Each end of an actuator hangs on a pin in a forked bracket. Both pins are the same, so 1,000 a year are needed.

Take the fork's middle as datum. Its two lugs reach from 11 to 24 mm on either side, with reamed 12 mm bores. Between them sits the ball of a rod end, 16 wide and 12 in the bore, with a loose washer each side. An M5 set screw comes down through each lug, 17.5 from the middle, and must keep the pin from sliding or turning. The pin must still come out by hand after years of use, and nothing may stick out of the lugs.

The rod end pulls and pushes with up to 1,600 N square to the pin, reversing all day. The air is dusty and sometimes damp.

With the load in the middle and the lugs carrying at their centres, 35 mm apart, the bending moment is 1,600 × 35 / 4 = 14 N m. On a pin of 11.97 that makes 83 MPa, comfortable for C45. It is hardened against wear in the ball, then ground centreless, so it slides into the reamed bores.

The length is 48, flush with the lugs.

A set screw on a plain pin raises a burr that locks it in its bore. So each screw gets a groove 6 wide, turned down to 10.5. The burr stays 0.7 below the surface, and the groove's sides stop the pin from sliding out. The grooves lie inside the lugs, where bending is small: 3 mm from the support it is 2.4 N m, or 21 MPa.

Both ends have the same 0.6 chamfer, so the pin goes in either way round. Blackening gives light protection from damp.

The model, in CadQuery:

```python
"""Pivot pin."""

import cadquery as cq

PIN_D, PIN_PLAY, PIN_CHAMFER = 12, 0.03, 0.6
PIN_GROOVE_D = 10.5
PIN_GROOVE_W = 6
LUG_GAP = 22
LUG_T = 13
LUG_SPAN = LUG_GAP + LUG_T
PIN_L = LUG_GAP + 2 * LUG_T

pin = (
    cq.Workplane("XY")
    .circle((PIN_D - PIN_PLAY) / 2)
    .extrude(PIN_L / 2, both=True)
    .edges("%CIRCLE")
    .chamfer(PIN_CHAMFER)
)
for side in (1, -1):
    groove = (
        cq.Workplane("XY", origin=(0, 0, side * LUG_SPAN / 2))
        .circle(PIN_D)
        .circle(PIN_GROOVE_D / 2)
        .extrude(PIN_GROOVE_W / 2, both=True)
    )
    pin = pin.cut(groove)

result = pin
```
